The control panel of an outdoor machine has a flat plastic face with three rubber keys in a row and a display behind an opening. This part covers the display and keeps rain out of that opening, while the keys stay free to be pressed. The keys are Ø13.8 at the surface, 20.5 mm apart, and stand 0.6 above the finished face; their holes in the panel are Ø14.8. The display opening is 22 × 60, its long side parallel to the row and its middle 26 mm behind it, centred on the middle key. Other features leave 19 mm free ahead of the row, 48 behind it and 45 to each side of the middle key. Sun, dew and wet fingers; 50,000 a year.

The display has to be read through it, so the part is a clear sheet of PC, 0.5 mm thick and stuck to the panel. A flat outline with round holes needs only a steel-rule die, which is far cheaper than a moulded window.

The bond round the display is the seal. At 55 × 84 mm the film leaves almost 6 mm of it behind the opening and more on the other sides. Between the opening and the key holes a strip of about 7 mm remains.

The key holes are Ø15. That is just wider than the panel's own holes, so no film edge overhangs them, and it leaves 0.6 mm round each key. Corners of 9 mm radius give a fingernail no point at which to start peeling.

The model, in build123d:

```python
"""Key film. The origin is the film's middle, 15.5 mm behind the middle key; x points to the rear, y runs along the row, and the bonded face lies on z = 0. FILM_X, KEY_X and STOP_Y are places on the whole machine."""

from build123d import *

STOP_Y = -78
FILM_X, FILM_Y, FILM_SIZE, FILM_T = 239.5, STOP_Y, (55, 84), 0.5
KEY_X, KEY_PITCH, KEY_D = 224, 20.5, 14


def key_spots():
    return [(KEY_X, FILM_Y + k * KEY_PITCH) for k in (-1, 0, 1)]


with BuildPart() as film:
    with BuildSketch():
        RectangleRounded(*FILM_SIZE, 9)
        with Locations([(x - FILM_X, y - FILM_Y) for x, y in key_spots()]):
            Circle(KEY_D / 2 + 0.5, mode=Mode.SUBTRACT)
    extrude(amount=FILM_T)

result = film.part
```
